A horizontal ball screw, 80 mm in diameter, turning at up to 400 rpm and oiled only through its nut, needs a sprung support that can duck under its passing nut; 60 a year are needed. All heights are from the screw's axis. A spring of 50 mm outside diameter pushes up under the middle, on a face 80 mm below, with 850 N. Two 20 mm guide rods are pressed in from below, 48 mm to each side. At each end sits a cam follower, its axis 65 mm below and its shoulder 93 mm from the middle; its roller, 32 mm across, is centred 8 mm beyond that shoulder; its stud is 12 mm, plain for 12 mm and then threaded M12 × 1.5 to 25 mm. Cams press these rollers down by 55 mm against 1,480 N, and in that position everything must lie more than 88 mm below the axis.

The screw slides on this piece all day, so I make all of it of phosphor bronze, milled from a continuous-cast block. A separate bearing shell would save bronze but add a joint.

The saddle has a radius of 40.1 mm, just over the screw's, and is 36 mm wide and 50 mm long. 850 N over that area is 0.5 MPa; the thread's lands see more. At 400 rpm the screw slides at 1.7 m/s, which makes 0.8 MPa·m/s: bronze bears that on a film of oil, but not dry. Only the passing nut renews the film, so when the work keeps to short strokes, the control must send the nut across this piece at set times; a trial must show how often. Its horns end 35.7 mm below the axis. Dipped by 55 mm they are at 90.7 mm, so the nut's bracket clears them by 2.7 mm.

The bar is 186 mm long and 30 mm high. With 740 N on each roller, the weakest section is at a rod's hole, where 30 × 30 mm is left: 740 × 53 / 4,500 = 9 MPa. The rod holes are reamed right through. Each stud's hole is reamed for its plain part, with the thread behind, so that the thread doesn't take the bending.

The model, in build123d:

```python
"""Screw rest. Bearing bronze, on which the X screw's oiled lands slide. Its spring bears a third of the screw's weight, 850 N; the cams dip it under the nut. Origin: between its rollers, 65 below the screw's axis; y points up, z along the screw"""

import functools
import math
from typing import NamedTuple
from build123d import *

X, Y, Z = Vector(1, 0, 0), Vector(0, 1, 0), Vector(0, 0, 1)
CUT = Mode.SUBTRACT
SIDES = (1, -1)


class Guide(NamedTuple):
    """A roller guideway with long flanged blocks, to ISO 12090-1."""
    width: float
    rail_height: float
    pitch: float
    screw: int
    screw_length: int
    grip: float
    height: float
    block_width: float
    block_length: float
    holes: tuple
    length: float


GUIDE_65 = Guide(63, 53, 150, 16, 60, 31, 90, 170, 232, (142, 110), 3300)
X_RAIL_Z = 520
REST_Z = 435
REST_BAR = (186, 30, 50)
REST_SADDLE = 18
REST_ROD = (20, 190)
REST_ROD_X = 48
ROLLER_STUD = (12, 1.5, 25)
STUD_PLAIN = 12
TABLE_SEAT = X_RAIL_Z + GUIDE_65.height


class Feed(NamedTuple):
    """A ball screw with its double nut (DIN 69051) and the nut's bracket."""
    d: float
    lead: float
    span: float
    nut_d: float
    nut_span: tuple
    flange: tuple
    pcd: float
    bolt: int
    half_width: float
    far: float
    rise: float
    hold_x: float
    hold_pitch: float
    hold: int


X_AXIS_Z = 500
X_ENDS = (-1845, 4455)
X_FEED = Feed(80, 25, X_ENDS[1] - X_ENDS[0], 125, (-115, 205), (165, 30), 145, 12, 95, 88, TABLE_SEAT - X_AXIS_Z, 70, 76, 16)
METRIC = {5: (0.8, 5.5, 8.5, 4), 6: (1, 6.6, 10, 5), 8: (1.25, 9, 13, 6), 10: (1.5, 11, 16, 8), 12: (1.75, 13.5, 18, 10),
          14: (2, 15.5, 21, 12), 16: (2, 17.5, 24, 14), 20: (2.5, 22, 30, 17), 24: (3, 26, 36, 19)}
DRILL_POINT = math.tan(math.radians(31))


def about(centre, size):
    return centre - size / 2, centre + size / 2


def flipped(points):
    return [(-u, v) for u, v in reversed(points)]


def symmetric(half):
    return half + flipped([p for p in half if p[0]])


def polygon(*outlines, r=0):
    with BuildSketch() as sketch:
        for points in outlines:
            Polygon(*points, align=None)
        if r:
            fillet(sketch.vertices(), r)
    return sketch.sketch


def prism(axis, sketch, *spans, mode=Mode.ADD):
    """Extrudes a sketch over each span of an axis. The sketch lies in (y, z) for x, in (x, z) for y, in (x, y) for z."""
    plane, way = {"x": (Plane.YZ, X), "y": (Plane.XZ, Y), "z": (Plane.XY, Z)}[axis]
    for length in {round(abs(b - a), 4) for a, b in spans}:
        faces = [Pos(way * min(a, b)) * (plane * face) for a, b in spans if round(abs(b - a), 4) == length for face in sketch.faces()]
        extrude(faces, length, way, mode=mode)


def turned(points, mode=Mode.ADD):
    """Revolves an outline of (diameter, z) about z."""
    revolve(Plane.XZ * polygon([(d / 2, z) for d, z in points]).face(), Axis.Z, mode=mode)


def frame(origin, z_way, y_way=None):
    return Location(Plane(origin, x_dir=y_way and y_way.cross(z_way), z_dir=z_way))


class Bore(NamedTuple):
    """A drilled hole along -z of its place; tap: the thread's diameter, reach: its depth, fine: its pitch, if not coarse."""
    place: Location
    d: float
    depth: float
    tap: int = 0
    reach: float = 0
    sink: float = 0
    reamed: bool = False
    fine: float = 0


def drilled(points, way, d, depth, reamed=False):
    return [Bore(frame(p, -way), d, depth, reamed=reamed) for p in points]


def tapped(places, m, reach, depth=None, fine=0):
    pitch = fine or METRIC[m][0]
    return [Bore(place, round(m - pitch + 0.001, 1), depth or reach + math.ceil(2 * pitch), m, reach, fine=fine) for place in places]


@functools.cache
def drill_shape(d, depth, tap, reach, sink):
    mouth = [(tap, 0), (tap, -reach), (d, -reach)] if tap else [(sink, 0), (d, (d - sink) / 2)] if sink else [(d, 0)]
    with BuildPart() as hole:
        turned([(0, 0), *mouth, (d, -depth), (0, -depth - d / 2 * DRILL_POINT)])
    return hole.part.solid()


def drill(bores):
    add([b.place * drill_shape(*b[1:6]) for b in bores], mode=CUT)


STUD_SEATS = [frame((s * REST_BAR[0] / 2, 0, 0), s * X) for s in SIDES]
REST_HOLES = (drilled([(s * REST_ROD_X, -REST_BAR[1] / 2, 0) for s in SIDES], Y, REST_ROD[0], REST_BAR[1] + 2, reamed=True)
              + [Bore(p, ROLLER_STUD[0], STUD_PLAIN + 0.5, reamed=True) for p in STUD_SEATS]
              + tapped([p * Pos(0, 0, -STUD_PLAIN) for p in STUD_SEATS], ROLLER_STUD[0], ROLLER_STUD[2] - STUD_PLAIN + 2.5, fine=ROLLER_STUD[1]))


def rest_outline():
    half, high, r = REST_BAR[0] / 2, REST_BAR[1] / 2, X_FEED.d / 2 + 0.1
    centre = X_AXIS_Z - X_FEED.d / 2 - REST_Z + r
    horn = centre - math.sqrt(r ** 2 - REST_SADDLE ** 2)
    with BuildSketch() as outline:
        Polygon(*symmetric([(half, -high), (half, high), (REST_SADDLE + 10, high), (REST_SADDLE + 2, horn)]), align=None)
        fillet([v for v in outline.vertices() if abs(v.Y - high) < 1e-6 and abs(v.X) < half - 1], 12)
        with Locations((0, centre)):
            Circle(r, mode=CUT)
    return outline.sketch


with BuildPart() as rest:
    prism("z", rest_outline(), about(0, REST_BAR[2]))
    drill(REST_HOLES)

result = rest.part
```
